The upper arm of a 10 kg cobot needs its long middle piece. Distances run from the shoulder axis along the arm.

End fittings close it on both sides, with their collars' faces at 97 and 531 mm. From each collar a plug, 94.64 mm across and 30 long, reaches inside and is bonded. A 5 mm pin, 15 mm from each collar, sets the angle between the two fittings; both pins lie in one line along the arm. Two hose clamps, 10 wide, sit at 206 and 487 and will be bored to suit your part. Stay within the elbow collar's 112 mm.

Normal work bends the arm with 260 N m, and a slipping brake with 530. Every gram here loads the shoulder. 50 a year.

Bending in any direction and low weight call for a round aluminium tube. Drawn 6061-T6, 104 x 5 mm, is sawn to 434 mm and weighs 1.8 kg. It stays 4 mm inside the elbow's collar all round.

The drawn bore of 94 is not true enough for a bond, so both ends are bored to 94.8 over 31 mm. That leaves an even 0.08 mm of adhesive round the plug, and 1 mm beyond its end. The outer clamp lies clear of this thinner part.

The bored end is the weakest full section, with 34,200 mm³. At 530 N m it sees 16 MPa, so strength is ample and stiffness decides. At 260 N m the tube bends by 260,000 x 434/(69,000 x 1.91 million) = 0.9 mrad.

The two 5 mm pin holes are reamed in one line, since they set the twist between shoulder and elbow.

The model, in FreeCAD:

```python
"""Upper tube. Both ends are bored for their plugs, and the two pin holes lie in one line."""

import FreeCAD as App
import Part
from FreeCAD import Vector

UPPER_ARM = 612
UPPER_TUBE = dict(d=104, wall=5, seat=94.8)  # seat: bored in both ends
PLUG_LONG = 30
TUBE_PIN = dict(d=5, at=15)
LARGE = dict(branch=94)
MID = dict(branch=78)
TUBE_ENDS = {  # length of the collar
    "Shoulder tube end": 3,
    "Elbow tube end": 3,
}
UPPER_TUBE["start"] = LARGE["branch"] + TUBE_ENDS["Shoulder tube end"]
UPPER_TUBE["end"] = UPPER_ARM - MID["branch"] - TUBE_ENDS["Elbow tube end"]
Y = Vector(0, 1, 0)
Z = Vector(0, 0, 1)


def drill(spot, out, d, depth):
    """A plain hole down from the spot, against the direction out."""
    return Part.makeCylinder(d / 2, depth + 0.5, spot - out * depth, out)


def make_ring(bore, outside, z0, z1):
    ring = Part.makeCylinder(outside / 2, z1 - z0, Vector(0, 0, z0))
    return ring.cut(Part.makeCylinder(bore / 2, z1 - z0 + 2, Vector(0, 0, z0 - 1)))


tube = UPPER_TUBE

arm = make_ring(tube["d"] - 2 * tube["wall"], tube["d"], tube["start"], tube["end"])
for z, out in ((tube["end"], Z), (tube["start"], Z * -1)):
    arm = arm.cut(drill(Vector(0, 0, z), out, tube["seat"], PLUG_LONG + 1))
for z in (tube["start"] + TUBE_PIN["at"], tube["end"] - TUBE_PIN["at"]):
    arm = arm.cut(drill(Vector(0, tube["d"] / 2, z), Y, TUBE_PIN["d"], tube["wall"] + 1))

result = arm
Part.show(result)
```
